Wanted: the outward half of a toy robot's right upper arm, a hollow link cemented together from two half shells. It is the half that people see.

Zero depth is the joint between the halves; depth grows outward. Lengths run from the shoulder's axis.
1. The elbow's axis lies 37.8 mm along the link, which slants forward by 30 degrees from straight down.
2. The inner half is 13.6 mm wide with a 1.5 mm wall, and has plain edges. This half must line it up while the cement sets.
3. The shoulder's outer skin is 13 mm deep at its middle, with a round hole of 15.7 mm on the axis.
4. A screw boss of the shoulder, about 5.1 mm across, passes through this half's wall at 12 mm. It goes on through a 5 mm hole in the inner half, where it is 4.8 mm across.
5. The forearm's skin is 14.8 mm deep at the elbow, with a round hole of 11.6 mm.
6. Load: 70 N outward at the elbow.
7. Yearly quantity: 100,000.

Because this half is seen, it carries the joints' faces as well as the load. It is a half shell of black ABS, 1.5 mm thick, moulded open toward the split.

On the shoulder's axis a round cap, 15.4 mm across, rises through the hole to a depth of 14 mm. It stands 1 mm proud of the skin with a slightly domed top, and looks like a separate pivot. The elbow's cap, 11.4 mm across at its face, follows the forearm's curve 0.2 mm below its skin. Moulding both caps on saves two loose pieces and their fixing, and they also locate the shells round them.

Two cross ribs stand 19 and 28 mm from the shoulder. Their tips reach 1.5 mm past the split into the plain half and centre it crosswise for cementing. Alone they would leave it free to slide along the link until the shoulder's boss is pushed through both halves, and that lines them up only to about 0.2 mm. So two short ribs run lengthwise, one inside the top of the shoulder's cap and one inside the foot of the elbow's. They reach as far into the plain half, and end 0.1 mm short of its end walls. This half thus lines it up to 0.1 mm each way, and the boss still enters if the cement has set.

All four ribs are 0.6 mm thick at their tips and have 0.6 degrees of draft. The cross ribs are 0.7 mm thick at the outer wall, half of its 1.5 mm. With 1 mm tips and one degree they would be 1.2 mm there, four fifths of the wall, and the one at 19 mm, just outside the shoulder, would be likely to leave a sink mark on the seen face. The lengthwise ribs stand deeper, and grow to 0.9 mm behind the caps' faces. That is three fifths of the wall, about the most that ABS takes without a mark; one degree of draft would make it 1.1 mm.

The boss's hole is 5.3 mm, an easy fit round its 5.1. Once cemented, the two halves carry the elbow's load together as a closed box.

The model, in FreeCAD:

```python
"""Right outer upper arm. The origin lies on the shoulder's axis at the split; z is up and the front is -y.
It is built as a left one, outward along x, and mirrored at the end, so that its depth grows toward -x."""

import math
import FreeCAD as App
import Part
from FreeCAD import Vector

THIN = 1.5  # wall
CORE_DRAFT = 0.6  # the elbow's cap and the ribs
GAP = 0.1  # between pieces that are fixed to each other
PLAY = 0.2  # added to BOSS_D for the boss's hole: once in the inner half, 2.5 times in this one
BOSS_D = 4.8
ARM_R = 17.2
UPPER_ARM_L, UPPER_ARM_TILT = 37.8, -30
ELBOW = App.Rotation(Vector(1, 0, 0), UPPER_ARM_TILT).multVec(Vector(0, 0, -UPPER_ARM_L))
SHOULDER_CAP_D = 15.4
SHOULDER_CAP_X = 14
SHOULDER_SCREWS = [(0, 0, 12), (-6.9, 0, -12)]  # the second passes through the upper arm, and takes a pull on it
LOCATOR_T = 0.6  # at the tips; thin, so that the roots leave no sink marks
LOCATOR_TIP = 1.5
UPPER_ARM = [(0, -6.8), (6.8, -6.6, 4.6), (6.8, 6.6, 4.6), (0, 6.8)]  # x, across
UPPER_ARM_LOCATORS = (19, 28)  # ribs across it, so far from the shoulder
UPPER_ARM_END_LOCATORS = ((-4.2, -9), (40, 45))  # short ribs along it, from and to so far from the shoulder; the caps' end walls cut them off
ELBOW_CAP_D = 11.4
FOREARM = [(0, -52.6), (12, -51.8, 7), (16.7, -44, 14), (17.2, -26.5, 40), (13, -13.4, 11), (6, -9.2, 9), (0, -8.8)]  # radius, y
ORIGIN = Vector(0, 0, 0)
X, Y, Z = Vector(1, 0, 0), Vector(0, 1, 0), Vector(0, 0, 1)


def slope(degrees):
    return math.tan(math.radians(degrees))


def outline(points, grow=0.0, open_end=False):
    """The closed wire through the corners (x, y, radius), its sides moved outward by grow, except those
    on x = 0 and, with open_end, on y = 0."""
    corners = [Vector(p[0], p[1], 0) for p in points]
    pairs = list(zip(corners, corners[1:] + corners[:1]))
    turn = math.copysign(1, sum(a.cross(b).z for a, b in pairs))
    sides = []
    for a, b in pairs:
        fixed = a.x == b.x == 0 or (open_end and a.y == b.y == 0)
        sides.append(((b - a).normalize(), 0 if fixed else grow))
    runs = []
    for k, corner in enumerate(corners):
        (a, by_a), (b, by_b) = sides[k - 1], sides[k]
        sine = a.cross(b).z
        corner = corner + (a * by_b - b * by_a) * (turn / sine)
        radius = points[k][2] if len(points[k]) > 2 else 0
        if not radius:
            runs.append([corner])
            continue
        radius = max(radius + math.copysign(1, sine) * turn * grow, 0.2)
        half = math.acos(a.dot(b)) / 2
        reach = radius * math.tan(half)
        middle = corner + (b - a).normalize() * (radius * (1 / math.cos(half) - 1))
        runs.append([corner - a * reach, middle, corner + b * reach])
    edges = []
    for run, following in zip(runs, runs[1:] + runs[:1]):
        if len(run) > 1:
            edges.append(Part.Arc(*run).toShape())
        if (following[0] - run[-1]).Length > 1e-6:
            edges.append(Part.makeLine(run[-1], following[0]))
    return Part.Wire(edges)


def turned(points, at, out, axis, grow=0.0, arc=360, open_end=False):
    """The profile (radius, height) revolved about the axis through at, from the direction out on."""
    wire = outline(points, grow, open_end)
    wire.Placement = App.Placement(at, App.Rotation(out, axis, out.cross(axis)))
    return Part.Face(wire).revolve(at, axis, arc)


def upper_arm_bar(side, grow=0.0, start=0.0):
    section = [(side * x, *rest) for x, *rest in UPPER_ARM]
    face = Part.Face(outline(section, grow)).translated(Vector(0, 0, -start))
    return face.extrude(Vector(0, 0, -(UPPER_ARM_L - 2 * start)))


def forearm_form(side, inset):
    return turned(FOREARM, Vector(0, 0, ELBOW.z), Z * side, Y, -inset, 180)


def upper_arm_form(side, inset):
    """Half of the upper arm, with the hubs that stand in the shoulder's and the forearm's shells."""
    r, top = SHOULDER_CAP_D / 2, SHOULDER_CAP_X
    if side > 0:
        hub = [(0, 0), (r + 0.15, 0), (r, top - 1.3), (r / 2, top, 10), (0, top)]
    else:
        hub = [(0, 0), (r + 0.15, 0), (r, 7.8, 2), (0, 7.8)]
    bar = upper_arm_bar(side, -inset, inset).rotated(ORIGIN, X, UPPER_ARM_TILT)
    shoulder = turned(hub, ORIGIN, Z, X * side, -inset, open_end=True)
    elbow_r = (ELBOW_CAP_D + 0.3) / 2 - inset
    elbow = Part.makeCone(elbow_r, elbow_r - 20 * slope(CORE_DRAFT), 20, ELBOW, X * side)
    elbow = elbow.common(forearm_form(side, inset + 0.2))
    return bar.fuse(shoulder).removeSplitter().fuse(elbow).removeSplitter()


def locator(y0, y1, z0, z1, room):
    """A rib in the outer half, whose tip reaches into the inner half and centres it."""
    root = 17
    sections = []
    for x, grow in ((-LOCATOR_TIP, 0), (root, (root + LOCATOR_TIP) * slope(CORE_DRAFT))):
        corners = [
            Vector(x, y0 - grow, z0 - grow),
            Vector(x, y1 + grow, z0 - grow),
            Vector(x, y1 + grow, z1 + grow),
            Vector(x, y0 - grow, z1 + grow),
        ]
        sections.append(Part.makePolygon(corners + corners[:1]))
    rib = Part.makeLoft(sections, True, True)
    return rib.rotated(ORIGIN, X, UPPER_ARM_TILT).common(room)


def boss_way():
    """The hole in the upper arm's half for the shoulder's second boss."""
    way = Part.makeCylinder((BOSS_D + 2.5 * PLAY) / 2, 5.5, Vector(2, 0, SHOULDER_SCREWS[1][2]), X)
    return way.rotated(ORIGIN, X, UPPER_ARM_TILT)


def upper_arm_half():
    half = upper_arm_form(1, 0).cut(upper_arm_form(1, THIN))
    room = upper_arm_form(1, THIN / 2).fuse(upper_arm_form(-1, THIN + GAP)).removeSplitter()
    t = LOCATOR_T / 2
    ribs = [locator(-ARM_R, ARM_R, -down - t, -down + t, room) for down in UPPER_ARM_LOCATORS]
    ribs += [locator(-t, t, -max(ends), -min(ends), room) for ends in UPPER_ARM_END_LOCATORS]
    for rib in ribs:
        half = half.fuse(rib)
    return half.removeSplitter().cut(boss_way()).removeSplitter()


result = upper_arm_half().mirror(ORIGIN, X)
Part.show(result)
```
